On the starboard side of an underwater inspection vehicle, a rub rail covers the joint between the side frame, whose top is 435 mm above the ground, and the float's thin skin, which starts just above it in the same plane. Seven M6 screws with 11 mm washers run through rail and frame into the deck at height 425, at -358, -192, -97, -22, 63, 145 and 320 mm aft of the vehicle's middle, and two more at height 449, at -400 and 380, reach nuts inside the skin. Twenty a year are needed. The rail slides along quay walls in sea water, pressed on with up to 255 N, and must stay behind the fenders, which stand 24 mm out from the frame and reach up to height 366.

A rail that rubs on concrete should be thick, smooth and free of metal at its face. It is routed from 20 mm polypropylene, which stays 4 mm behind the fenders, so on a flat wall they touch first.

It is 924 mm long and 92 mm high, from height 400 to 492. That puts 35 mm on the frame and 57 mm on the skin, and clears the fenders by 34 mm.

The screw heads sit in counterbores 11.5 mm wide and 12 mm deep. Washer and head take 7.6 mm, so 4.4 mm of plastic can wear away before steel meets the wall, and 8 mm stays under each washer.

The ends have 28 mm corners and the outer edges a 5 mm radius, so the rail rides over ledges. Three slots, 28 mm high, lie above the line of deck screws. One spare counterbored hole sits near the bow.

The model, in FreeCAD:

```python
"""Starboard rail: x forward from the vehicle's middle, y up from the ground, z out from the frame's outer face.

It is drawn as the port rail, with x aft, and then mirrored.
"""

import FreeCAD as App
import Part
from FreeCAD import Vector

Z = Vector(0, 0, 1)
CLEARANCE = {3: 3.4, 4: 4.5, 5: 5.5, 6: 6.6, 8: 9}


def sunk(at, along, m, depth, head_depth, head_d):
    hole = Part.makeCylinder(CLEARANCE[m] / 2, depth + 1, at, along)
    head = Part.makeCylinder(head_d / 2, head_depth, at, along)
    return hole.fuse(head)


PLATE, PLATE_EDGE = 20, 5
DECK_Z = 415
DECK_BOLT_Y = [-358, -192, -97, -22, 63, 145, 320]
RAIL_LENGTH, RAIL_HEIGHT, RAIL_CORNER, RAIL_Y, RAIL_Z = 924, 92, 28, -2, 446
RAIL_SLOTS, RAIL_SLOT_Z, RAIL_SLOT_HEIGHT = [(-279, 116), (-26, 80), (227, 116)], 464, 28
RAIL_SINK, RAIL_SINK_D = 12, 11.5
FAIRING_BOLT_Y, FAIRING_BOLT_Z, RAIL_SPARE_Y = [-400, 380], 449, -439

RAIL_DECK_HOLES = [sunk(Vector(y, DECK_Z + PLATE / 2, PLATE), -Z, 6, PLATE, RAIL_SINK, RAIL_SINK_D) for y in DECK_BOLT_Y]
RAIL_FAIRING_HOLES = [sunk(Vector(y, FAIRING_BOLT_Z, PLATE), -Z, 6, PLATE, RAIL_SINK, RAIL_SINK_D) for y in FAIRING_BOLT_Y]
RAIL_HOLES = [*RAIL_DECK_HOLES, *RAIL_FAIRING_HOLES, sunk(Vector(RAIL_SPARE_Y, FAIRING_BOLT_Z, PLATE), -Z, 6, PLATE, RAIL_SINK, RAIL_SINK_D)]


def make_slot(x, y, length, height):
    r = height / 2
    left, right = x - length / 2 + r, x + length / 2 - r
    wire = Part.Wire([
        Part.LineSegment(Vector(left, y - r, 0), Vector(right, y - r, 0)).toShape(),
        Part.Arc(Vector(right, y - r, 0), Vector(right + r, y, 0), Vector(right, y + r, 0)).toShape(),
        Part.LineSegment(Vector(right, y + r, 0), Vector(left, y + r, 0)).toShape(),
        Part.Arc(Vector(left, y + r, 0), Vector(left - r, y, 0), Vector(left, y - r, 0)).toShape(),
    ])
    return Part.Face(wire).extrude(Vector(0, 0, PLATE))


def make_port_rail():
    corner = Vector(RAIL_Y - RAIL_LENGTH / 2, RAIL_Z - RAIL_HEIGHT / 2, 0)
    rail = Part.makeBox(RAIL_LENGTH, RAIL_HEIGHT, PLATE, corner)
    rail = rail.makeFillet(RAIL_CORNER, [e for e in rail.Edges if abs(e.CenterOfMass.z - PLATE / 2) < 0.1])
    rail = rail.cut([make_slot(y, RAIL_SLOT_Z, length, RAIL_SLOT_HEIGHT) for y, length in RAIL_SLOTS])
    rail = rail.makeFillet(PLATE_EDGE, [e for e in rail.Edges if e.CenterOfMass.z > PLATE - 0.1])
    return rail.cut(RAIL_HOLES)


result = make_port_rail().mirror(Vector(0, 0, 0), Vector(1, 0, 0))
Part.show(result)
```
